Each outer wing of a drone plugs on with a square bar, 19.6 mm across with 3 mm corners, which reaches 155 mm into both sides of the joint; this part is the lining it slides in. From the joint plane, on the bar's axis, an M5 bolt enters from above at 60 mm and keeps the bar from sliding out. On the inner side the lining is fixed inside a spar whose cavity is 36 mm wide and 26 mm high, while the outer wing's seat is shaped to suit the lining. The joint carries 164 N m at the limit load and is parted by hand after every flying day. With two joints and two sides, 240 linings are needed a year.

The fit decides this part: loose enough to part by hand, close enough that the wing doesn't rock. I use 6061 square tube, 25 mm outside with a 3 mm wall, which enters the 26 mm cavity with room for glue. Drawn tube isn't true enough inside, so the bore is broached to 19.7 mm. That leaves 0.1 mm of play on the bar and walls of 2.65 mm. Milling so deep a square bore would need a long, thin cutter.

The bore's corners are 1 mm, well clear of the bar's 3 mm. A length of 165 mm leaves 10 mm behind the bar's end, so that it never bottoms. If the pressure along the 155 mm varies evenly, its two resultants lie 103 mm apart, and 164 N m gives about 1.6 kN at each.

One 5.5 mm hole, through the upper wall only, passes the bolt 60 mm from the mouth.

CAD program (FreeCAD, mm):

```python
"""Joiner socket. Broached to size; one is bonded into each end of the centre spar and one into each outer wing."""

import FreeCAD as App
import Part
from FreeCAD import Vector

CLEAR = {2: 2.4, 3: 3.4, 4: 4.5, 5: 5.5, 6: 6.6}  # clearance holes by thread
SPAR_R = 3
JOINER = 19.6
JOINER_BOLT_Y = 60
SOCKET = 25
SOCKET_BORE = JOINER + 0.1
SOCKET_BORE_R = 1
SOCKET_LENGTH = 165


def prism(size, r):
    """A square bar along y, centred on the axis, its long edges rounded by r."""
    bar = Part.makeBox(size, SOCKET_LENGTH, size, Vector(-size / 2, 0, -size / 2))
    long_edges = [e for e in bar.Edges if abs(e.CenterOfMass.y - SOCKET_LENGTH / 2) < 0.001]
    return bar.makeFillet(r, long_edges)


socket = prism(SOCKET, SPAR_R).cut(prism(SOCKET_BORE, SOCKET_BORE_R))
socket = socket.cut(Part.makeCylinder(CLEAR[5] / 2, SOCKET, Vector(0, JOINER_BOLT_Y, 0)))

result = socket
Part.show(result)
```
